Background: a squeeze latch swings under the lever of a keg coupler, on a pin that passes through two cheeks of the lever.

Requirements, measured from the middle of the latch along the pin's axis:
- Cheeks: inner faces at 6.3 mm each side, 2 mm thick, with 3.1 mm holes.
- Latch: walls from 4.8 to 6 mm each side, with 3.2 mm holes; it swings 20°.
- A spring coil bears on the pin between the walls.
- Load from the latch: 180 N across the pin.
- Room: 13 mm each side.
- It goes in by hand, can't work out in use, and comes out with common tools for cleaning or a new spring.
- Wet with beer; ten keg changes a day.
- 20,000 a year.

A pressed pin would be hard to remove, so this one is a loose fit, held by a bought clip at each end.

It is 3 mm bright bar in stainless 304, used at its bought diameter; only the ends are machined. Each side carries about 90 N from latch wall to cheek, with 1.9 mm between their middles. Bending is 90 × 1.9 / (π × 3³ / 32) = 65 MPa, well inside soft stainless.

A groove 2.3 mm across and 0.65 mm wide starts 8.6 mm from the middle on each side. That is 0.3 mm outside the cheek, so the clips don't bind. The grooves suit standard E-clips, which come off with a screwdriver.

The pin is 21 mm long, which leaves 1.25 mm of metal beyond each groove to hold the clip. Chamfers of 0.4 mm help it through the four holes and the coil.

The model, in OpenSCAD:

```openscad
// Pivot pin.

$fn = 96;

PIN_D = 3;
SIDE_PLAY = 0.3;
PIVOT_L = 21;
PIN_CHAMFER = 0.4;
CHEEK_T = 2;
CLIP_GROOVE_D = 2.3;
CLIP_GROOVE_W = 0.65;
LATCH_W = 12;
CHEEK_IN = LATCH_W / 2 + SIDE_PLAY;
CLIP_Y = CHEEK_IN + CHEEK_T + SIDE_PLAY;

module clip_groove() {
    translate([0, 0, CLIP_Y])
        linear_extrude(CLIP_GROOVE_W)
            difference() {
                circle(r = PIN_D);
                circle(d = CLIP_GROOVE_D);
            }
}

module chamfered_rod(d, l, c) {
    rotate_extrude()
        polygon([
            [0, -l / 2],
            [d / 2 - c, -l / 2],
            [d / 2, -l / 2 + c],
            [d / 2, l / 2 - c],
            [d / 2 - c, l / 2],
            [0, l / 2]
        ]);
}

module pin() {
    difference() {
        chamfered_rod(PIN_D, PIVOT_L, PIN_CHAMFER);
        clip_groove();
        mirror([0, 0, 1]) clip_groove();
    }
}

pin();
```
